- Needed: 10,000 a year, for the tail of a servo motor. The part holds the resolver's stator and the signal outlet, and encloses their wiring against splashes.
- Datum: front joint face z = 0, shaft axis at the centre, y up, z rearward. Body outline 126 mm square with recessed corners.
- Rear shield, in front: centring boss 55.94 mm, 15.5 mm high; 8 mm pin at (0, -46); four M4 x 45 screws at (-55, 31.5) and its quarter turns, heads behind; a rubber sealing ring in its face, in a groove from 107 to 111 mm across.
- Resolver stator: 52 mm across, z = 17 to 39; its last 2.5 mm is a 57 mm rim. It must turn for zeroing, then be held by a ring on three M3 screws, 68 mm circle, from 30 degrees.
- Outlet: M20 x 1.5, axis at x = 14, z = 21, base 27 mm across, seated 62.2 mm above the axis.
- Cover: meets at z = 43, with a gasket between, M4 screws at (55, 31.5) and its quarter turns.
- Wires in rubber collars and a plug connection, up to 21.4 x 10.4 mm, come through from the front at radius 46, between 68 and 153 degrees.

Two bores have to agree: the 56 mm socket on the shield's boss and the 52 mm pilot for the resolver. The rest is a box with wiring room, so I die-cast it in A380 and turn the bores and both joint faces.

A central tower, 63 mm across at its foot, carries both bores and leaves the space round it for leads. The clamp bosses end 0.15 mm below the top of the resolver's rim, so the ring bears on the rim first.

The side walls are 3.6 mm at the open end. The top is 5 mm there and thickens with draft, which leaves about 5 mm of M20 thread under the outlet's spot face.

The floor is 3.5 mm thick. A curved window, 11.4 mm wide, passes the plug and phase leads, and a round one the sensor's leads. Two 3 mm holes take push-in sockets. The long screw holes are cored, with draft, so they need no drilling.

The model, in CadQuery:

```python
"""Resolver housing."""

import math
import cadquery as cq

HALF = 63                        # half the square, and the height of the axis
NOTCH_R = 10                     # root radius of the corner recesses
TAIL_NOTCH, TAIL_EDGE_R = 40, 4.5       # corner recesses on housing and cover: their walls from the axis, and edge radius
FRONT_LEN = 41
STACK_LEN = 100
REAR_LEN = 53
HOUSING_LEN = 43
REAR_AT = FRONT_LEN + STACK_LEN
HOUSING_AT = REAR_AT + REAR_LEN
DRAFT, CORE_DRAFT, PIN_DRAFT = 0.75, 1.4, 1.5   # outside, inside, on core pins
STOCK = 0.5                              # on faces that are machined
WALL, TOP_WALL, ROOM_ROOT, ROOM_FILLET = 4, 5.4, 12.5, 2        # the top wall carries a receptacle
ROOM_NOTCH, SCREW_BOSS_D = 34.5, 11.6    # the room's walls at the corner recesses, from the axis, and the bosses round the screws
LOBE = (55, 31.5)                        # screw places beside the corner recesses
TIE_HOLES = [(LOBE[0], LOBE[1]), (-LOBE[1], LOBE[0]), (-LOBE[0], -LOBE[1]), (LOBE[1], -LOBE[0])]
SPARE_HOLES = [(-x, y) for x, y in TIE_HOLES]
DOWEL_HOLE = 8.1
LEAD_IN = 0.5
TAP_DRILL = {3: 2.5, 4: 3.3, 5: 4.2, 8: 6.8}
BOSS_D = 56
WAY_R = 46
SENSOR_WAY = 75
WAY_DRAFT = 3
HOUSING_DOWEL = (0, -46)
M4_LEAD = 3.1
M4_TAP = 10.5
M4_DRILL = 12.5
PARTING, PARTING_STEP = 11, 0.4          # the die's parting shows as a step on both sides
FLOOR_T, SOCKET_END, NEST_D = 3.5, 16, 63
WINDOW_W, WINDOW_FROM, WINDOW_TO = 11.4, 97, 147      # windows in the floor; the long one clears the phase plug and its leads
HOUSING_SEAT, HOUSING_BORE, CORE_PIN_D = 36, 8.2, 6.4      # under the heads of its screws, and the cored holes
RESOLVER_D = 52
RESOLVER_LEN = 22
RESOLVER_RIM_D = 57
RESOLVER_RIM_T = 2.5
RESOLVER_AT = HOUSING_AT + SOCKET_END + 1
RIM_SEAT = RESOLVER_AT - HOUSING_AT + RESOLVER_LEN - RESOLVER_RIM_T
CLAMP_FACE = RIM_SEAT + RESOLVER_RIM_T - 0.15      # under the rim's top, so that the ring always bears on the rim
CLAMP_CIRCLE, CLAMP_BOSS_D, CLAMP_START = 68, 8, 30
M3_TAP, M3_DRILL = 8, 10
SEAT_HEIGHT, SEAT_WALL, SEAT_D = 62.2, 5, 28
BASE_THREAD = 20
CONNECTOR_Y = 14                         # the outlet's x, to one side of the shaft axis
SIGNAL_AT = (215, CONNECTOR_Y)
PEG_D = 3
PEG_V = 4
SENSOR_PEG = (39, PEG_V)
RESOLVER_PEG = (49, PEG_V)


def slope(degrees):
    return math.tan(math.radians(degrees))


def polar(radius, degrees):
    return radius * math.cos(math.radians(degrees)), radius * math.sin(math.radians(degrees))


def level(z):
    return cq.Workplane("XY", origin=(0, 0, z))


def toward(start, end, fraction):
    return tuple(a + (b - a) * fraction for a, b in zip(start, end))


def cross(z, halves):
    """A section with four arms: each is given by its left half, as if it lay along x, from the end wall to the root."""
    points = []
    for quarter, half in enumerate(halves):
        for x, y in [(x, -y) for x, y in reversed(half)] + half:
            points.append([(x, y), (-y, x), (-x, -y), (y, -x)][quarter])
    section = level(z).moveTo(*points[0])
    for last, point in zip(points, points[1:] + points[:1]):
        # walls run along x or y, and all between them is tangent arcs
        if point[0] == last[0] or point[1] == last[1]:
            section = section.lineTo(*point)
        else:
            section = section.tangentArcPoint(point, relative=False)
    return section.close()


def outline(z, inset=0, side=0):
    """The body's section: a square with four recessed corners, less inset all round and side at both flanks."""
    wall, edge = TAIL_NOTCH, TAIL_EDGE_R

    def half(end):
        return [(end - inset, wall - edge), (end - edge, wall - inset), (wall + NOTCH_R, wall - inset)]

    return cross(z, [half(HALF - side), half(HALF), half(HALF - side), half(HALF)])


def room(z, inset=0):
    """The room inside the housing: it follows the outside, less a boss at each screw."""
    boss = SCREW_BOSS_D / 2
    reach = boss + ROOM_FILLET

    def half(end):
        # centres of the fillets between the boss and the two walls
        x1, y2 = end - ROOM_FILLET, ROOM_NOTCH - ROOM_FILLET
        y1 = LOBE[1] - math.sqrt(reach ** 2 - (x1 - LOBE[0]) ** 2)
        x2 = LOBE[0] - math.sqrt(reach ** 2 - (y2 - LOBE[1]) ** 2)
        return [
            (end - inset, y1),
            toward(LOBE, (x1, y1), (boss + inset) / reach),
            toward(LOBE, (x2, y2), (boss + inset) / reach),
            (x2, ROOM_NOTCH - inset),
            (ROOM_NOTCH + ROOM_ROOT, ROOM_NOTCH - inset),
        ]

    bay = HALF - WALL
    return cross(z, [half(bay), half(HALF - TOP_WALL), half(bay), half(bay)])


def tower(z, inset=0):
    """The resolver's nest: a round with three clamp bosses."""
    nest, boss, circle = NEST_D / 2, CLAMP_BOSS_D / 2 + 0.85, CLAMP_CIRCLE / 2
    root, reach = nest + ROOM_FILLET, boss + ROOM_FILLET
    swing = math.degrees(math.acos((circle ** 2 + root ** 2 - reach ** 2) / (2 * circle * root)))
    section = level(z).moveTo(*polar(nest - inset, CLAMP_START - 120 + swing))
    for angle in (CLAMP_START, CLAMP_START + 120, CLAMP_START + 240):
        centre = polar(circle, angle)
        first = toward(centre, polar(root, angle - swing), (boss - inset) / reach)
        second = toward(centre, polar(root, angle + swing), (boss - inset) / reach)
        section = (
            section
            .threePointArc(polar(nest - inset, angle - 60), polar(nest - inset, angle - swing))
            .tangentArcPoint(first, relative=False)
            .threePointArc(polar(circle + boss - inset, angle), second)
            .tangentArcPoint(polar(nest - inset, angle + swing), relative=False)
        )
    return section.close()


def long_window(z, inset=0):
    """The oblong window on the circle of the wire ways."""
    outer, inner = WAY_R + WINDOW_W / 2 - inset, WAY_R - WINDOW_W / 2 + inset
    return (
        level(z)
        .moveTo(*polar(outer, WINDOW_FROM))
        .threePointArc(polar(outer, (WINDOW_FROM + WINDOW_TO) / 2), polar(outer, WINDOW_TO))
        .tangentArcPoint(polar(inner, WINDOW_TO), relative=False)
        .threePointArc(polar(inner, (WINDOW_FROM + WINDOW_TO) / 2), polar(inner, WINDOW_FROM))
        .tangentArcPoint(polar(outer, WINDOW_FROM), relative=False)
        .close()
    )


def drafted(section, z, height, angle, **sizes):
    """A boss, or the core of a pocket, up or down from its section at z: its sides lean in by the angle."""
    near = section(z, 0, **sizes).val()
    far = section(z + height, abs(height) * slope(angle), **sizes).val()
    return cq.Workplane(obj=cq.Solid.makeLoft([near, far], True))


def turned(*points):
    """A half section (radius, z), revolved about z."""
    return cq.Workplane("XZ").polyline(points).close().revolve(360, (0, 0, 0), (0, 1, 0))


def placed(tool, places, z):
    return level(z).pushPoints(places).eachpoint(lambda loc: tool.moved(loc), True)


def pins(places, d, z, height, angle):
    """Round bosses or core pins, up or down from z, that lean in by the angle."""
    far = d / 2 - abs(height) * slope(angle)
    pin = cq.Solid.makeCone(d / 2, far, abs(height), cq.Vector(0, 0, 0), cq.Vector(0, 0, math.copysign(1, height)))
    return placed(pin, places, z)


def around(circle, count, start=0):
    return [polar(circle / 2, start + k * 360 / count) for k in range(count)]


def tapped(thread, full, drilled):
    """A blind tapped hole with its drill point, from z = 0 down."""
    core = TAP_DRILL[thread] / 2
    return turned((0, 0), (thread / 2, 0), (thread / 2, -full), (core, -full), (core, -drilled), (0, -drilled - core * slope(20))).val()


def seat_plane(at, start):
    """The seat of a receptacle in the coordinates of the casting that starts at that station: x along the motor, z up."""
    return cq.Plane(origin=(at[1], SEAT_HEIGHT, at[0] - start), xDir=(0, 0, 1), normal=(0, 1, 0))


def connector_seat(plane):
    """What is cut for a receptacle: spot face and thread."""
    spot_face = cq.Workplane(plane).circle(SEAT_D / 2).extrude(2)
    thread = cq.Workplane(plane).circle(BASE_THREAD / 2).extrude(-SEAT_WALL - 2)
    return spot_face.union(thread)


def cast_housing():
    back, nest, clamps = HOUSING_LEN + STOCK, RIM_SEAT + STOCK, around(CLAMP_CIRCLE, 3, CLAMP_START)
    housing = drafted(outline, PARTING, back - PARTING, DRAFT)
    housing = housing.union(drafted(outline, PARTING, -PARTING - STOCK, 1.1, side=PARTING_STEP))
    # room, and the resolver's nest with three clamp bosses
    housing = (
        housing
        .cut(drafted(room, back, FLOOR_T - back, CORE_DRAFT))
        .union(drafted(tower, FLOOR_T, nest - FLOOR_T, CORE_DRAFT))
        .union(pins(clamps, CLAMP_BOSS_D, nest, CLAMP_FACE - RIM_SEAT, CORE_DRAFT))
    )
    housing = housing.edges().filter(lambda e: abs(e.Center().z - FLOOR_T) < 0.01).fillet(0.8)
    # cored bore and holes, and the windows for leads and plugs
    bore = turned((0, -STOCK), (BOSS_D / 2 - 0.3, -STOCK), (BOSS_D / 2 - 2 * STOCK, SOCKET_END - STOCK), (RESOLVER_D / 2 - 2 * STOCK, SOCKET_END - STOCK),
                  (RESOLVER_D / 2 - 0.3, nest), (0, nest))
    return (
        housing
        .cut(bore)
        .cut(pins(SPARE_HOLES, HOUSING_BORE, back, HOUSING_SEAT - back, 3))
        .cut(pins(SPARE_HOLES, CORE_PIN_D, -STOCK, HOUSING_SEAT + STOCK, PIN_DRAFT))
        .cut(pins(TIE_HOLES, CORE_PIN_D, -STOCK, HOUSING_LEN - M4_DRILL - 2.5, PIN_DRAFT))
        .cut(pins(TIE_HOLES, M4_LEAD, back, -M4_DRILL, PIN_DRAFT))
        .cut(pins(clamps, CORE_PIN_D, -STOCK, CLAMP_FACE - M3_DRILL - 2, PIN_DRAFT))
        .cut(drafted(long_window, -STOCK, FLOOR_T + 2 * STOCK, -WAY_DRAFT))
        .cut(pins([polar(WAY_R, SENSOR_WAY)], WINDOW_W, -STOCK, FLOOR_T + 2 * STOCK, -WAY_DRAFT))
    )


socket, pilot, rim = BOSS_D / 2, RESOLVER_D / 2, RESOLVER_RIM_D / 2 + 0.5
# both joint faces, socket H7, the resolver's pilot H7 and seat, the clamp bosses' faces
machined = turned((0, -1), (85, -1), (85, 0), (socket + LEAD_IN, 0), (socket, LEAD_IN), (socket, SOCKET_END), (pilot, SOCKET_END), (pilot, RIM_SEAT - LEAD_IN),
                  (pilot + LEAD_IN, RIM_SEAT), (rim, RIM_SEAT), (rim, CLAMP_FACE), (42, CLAMP_FACE), (42, HOUSING_LEN), (85, HOUSING_LEN), (85, HOUSING_LEN + 1),
                  (0, HOUSING_LEN + 1))
housing = (
    cast_housing()
    .cut(machined)
    .cut(level(0).pushPoints([HOUSING_DOWEL]).circle(DOWEL_HOLE / 2).extrude(FLOOR_T + 1))
    .cut(level(0).pushPoints([SENSOR_PEG, RESOLVER_PEG]).circle(PEG_D / 2).extrude(FLOOR_T + 1))
    .cut(placed(tapped(4, M4_TAP, M4_DRILL), TIE_HOLES, HOUSING_LEN))
    .cut(placed(tapped(3, M3_TAP, M3_DRILL), around(CLAMP_CIRCLE, 3, CLAMP_START), CLAMP_FACE))
    .cut(connector_seat(seat_plane(SIGNAL_AT, HOUSING_AT)))
)

result = housing
```
